A benchtop robot's base is open at the front between its two sides, from 18 to 138 mm above the bench, and needs a removable control panel there, held by a cap at each end 285 mm from the middle. The panel carries four 19 mm push buttons (22 mm flange, 30 mm deep behind), a 22 mm emergency stop with a 56 mm guard collar (42 mm deep), a two-pole rocker for a 28 x 22 mm cut-out that stands out 6.5 mm, and a nine-pin socket for a 19.6 x 11.4 mm cut-out with screws 25 mm apart, standing out 7 mm; it also needs an M4 earth stud. It may reach 100 mm ahead of the base, must take a palm blow of 150 N on the stop, and is built 300 times a year.

The operator looks down on the panel, so the buttons and the stop sit on a face sloping at 33°. The profile is constant from cap to cap, which suits a 6063-T6 extrusion with 3 mm walls, open at the back for wiring.

The slope is 62 mm long between its corners, and the 56 mm of it that is flat just takes the guard. Switches nearest the stop are 53 mm from it, which leaves 14 mm between guard and button flange.

For the palm blow I take a strip as wide as the guard, less the 22.3 mm hole: 150 N x 62 mm / 4 over 34 mm x 3² / 6 gives about 46 MPa, low for this alloy.

Below the slope the face steps back 19 mm. Rocker and socket stand there, behind the line of the nose, where a passing box is less likely to knock them. Three M4 screw ports run through the section and take the caps' screws. The earth stud goes through the floor.

The model, in FreeCAD:

```python
"""Front panel."""

import math
import FreeCAD as App
import Part
from FreeCAD import Vector

UP, DOWN, RIGHT, LEFT, FRONT = Vector(0, 0, 1), Vector(0, 0, -1), Vector(1, 0, 0), Vector(-1, 0, 0), Vector(0, -1, 0)


def pair(half, centre=0):
    return (centre - half, centre + half)


PITCH = {3: 0.5, 4: 0.7, 5: 0.8, 8: 1.25}
DIE_RADIUS = 0.5
BASE_HALF = 295
BASE_Z = 18
DECK_Z = 138
CAP_T, PANEL_WALL, SLOPE = 10, 3, 33
PANEL_HALF = BASE_HALF - CAP_T
BROW_Y, NOSE_Y, APRON_Y, NOSE_LOW, APRON_TOP = -20, -72, -53, 86, 70
NOSE_TOP = DECK_Z - (BROW_Y - NOSE_Y) * math.tan(math.radians(SLOPE))
PANEL_FACE = [(0, DECK_Z), (BROW_Y, DECK_Z, 8), (NOSE_Y, NOSE_TOP, 6), (NOSE_Y, NOSE_LOW, 6), (APRON_Y, APRON_TOP, 6), (APRON_Y, BASE_Z, 3), (0, BASE_Z)]
PANEL_PORTS = [(-19, 131, -70), (-65, 96, 0), (-46, 25, 45)]  # y, z, and the way each opens
SLOPE_WAY = Vector(0, -math.sin(math.radians(SLOPE)), math.cos(math.radians(SLOPE)))
SWITCH_DOWN, SWITCH_PITCH, STOP_X = 30, 53, 169
SWITCH_Y, SWITCH_Z = BROW_Y - SWITCH_DOWN * SLOPE_WAY.z, DECK_Z + SWITCH_DOWN * SLOPE_WAY.y
BUTTON_XS = (-73, STOP_X - 2 * SWITCH_PITCH, STOP_X - SWITCH_PITCH, STOP_X + SWITCH_PITCH)
BUTTON_D, STOP_D = 19, 22  # stop to IEC 60947-5-1, size 22
BUTTON_HOLE, STOP_HOLE = BUTTON_D + 0.2, STOP_D + 0.3
APRON_Z, ROCKER_X, ROCKER_CUT, SOCKET_X = 45, 182, (28, 22), -185
SOCKET_CUT, SOCKET_SCREWS = (19.6, 11.4), 25  # DE-9 to IEC 60807-3
PANEL_EARTH = (140, -30)


def shape(corners, least=0.5):
    """The face inside a closed outline whose corners are (x, y) or (x, y, radius)."""
    points, turns = [Vector(c[0], c[1], 0) for c in corners], []
    for k, corner in enumerate(corners):
        radius, here = corner[2] if len(corner) > 2 else least, points[k]
        before = (points[k - 1] - here).normalize()
        after = (points[(k + 1) % len(points)] - here).normalize()
        half = before.getAngle(after) / 2
        reach, inward = radius / math.tan(half), (before + after).normalize()
        turns.append((here + before * reach, here + inward * (radius / math.sin(half) - radius), here + after * reach))
    edges = []
    for turn, following in zip(turns, turns[1:] + turns[:1]):
        edges.append(Part.Arc(*turn).toShape())
        edges.append(Part.LineSegment(turn[2], following[0]).toShape())
    return Part.Face(Part.Wire(edges))


def rectangle(xs, ys, radius):
    return [(x, y, radius) for x, y in ((xs[0], ys[0]), (xs[1], ys[0]), (xs[1], ys[1]), (xs[0], ys[1]))]


def section(outline, ports, length, thread=3, boss=3.5):
    """An extruded section. Its screw ports (x, y, way they open) have the tap's core size."""
    core = thread - PITCH[thread]
    bosses, cuts = [], []
    for x, y, opens in ports:
        place = App.Placement(Vector(x, y, 0), App.Rotation(UP, opens)).toMatrix()
        bosses.append(Part.makeCylinder(boss, length).transformed(place))
        cuts.append(Part.makeCylinder(core / 2, length).transformed(place))
        slot = Part.makeBox(boss + 0.2, 0.6 * core, length, Vector(0, -0.3 * core, 0))
        cuts.append(slot.transformed(place))
    body = shape(outline, DIE_RADIUS).extrude(UP * length)
    return body.fuse(bosses).removeSplitter().cut(cuts).removeSplitter()


def drill(points, way, d, depth):
    """Holes into the face that looks this way."""
    return [Part.makeCylinder(d / 2, depth, Vector(*p), way * -1) for p in points]


def panel_section():
    w, lean = PANEL_WALL, math.radians(SLOPE)
    inside = [(0, BASE_Z + w), (APRON_Y + w, BASE_Z + w, 3), (APRON_Y + w, APRON_TOP + 1.4, 9), (NOSE_Y + w, NOSE_LOW + 1.4, 3),
              (NOSE_Y + w, NOSE_TOP - w * math.tan(math.pi / 4 - lean / 2), 3), (BROW_Y + w * math.tan(lean / 2), DECK_Z - w, 5), (0, DECK_Z - w)]
    return section(PANEL_FACE + inside, PANEL_PORTS, 2 * PANEL_HALF, 4, 5)


ROCKER_WINDOW = rectangle(pair(ROCKER_CUT[0] / 2, ROCKER_X), pair(ROCKER_CUT[1] / 2, APRON_Z), 1.6)


def socket_window(x, z):
    return rectangle(pair(SOCKET_CUT[0] / 2, x), pair(SOCKET_CUT[1] / 2, z), 2.5)


def make_front_panel():
    # the section's x, y and z become y, z and x
    along = App.Placement(Vector(-PANEL_HALF, 0, 0), App.Rotation(Vector(1, 1, 1), 120))
    panel = panel_section().transformed(along.toMatrix())
    cuts = []
    for x, way in zip(pair(PANEL_HALF), (LEFT, RIGHT)):
        cuts += drill([(x, y, z) for y, z, _ in PANEL_PORTS], way, 4, 13)
    cuts += drill([(x, SWITCH_Y, SWITCH_Z) for x in BUTTON_XS], SLOPE_WAY, BUTTON_HOLE, PANEL_WALL + 1)
    cuts += drill([(STOP_X, SWITCH_Y, SWITCH_Z)], SLOPE_WAY, STOP_HOLE, PANEL_WALL + 1)
    upright = App.Placement(Vector(0, APRON_Y + PANEL_WALL, 0), App.Rotation(RIGHT, 90))
    for window in (ROCKER_WINDOW, socket_window(SOCKET_X, APRON_Z)):
        cuts.append(shape(window).extrude(UP * PANEL_WALL).transformed(upright.toMatrix()))
    cuts += drill([(x, APRON_Y, APRON_Z) for x in pair(SOCKET_SCREWS / 2, SOCKET_X)], FRONT, 3, PANEL_WALL)
    cuts += drill([(*PANEL_EARTH, BASE_Z)], DOWN, 4, PANEL_WALL)  # earth stud
    return panel.cut(cuts).removeSplitter()


result = make_front_panel()
Part.show(result)
```
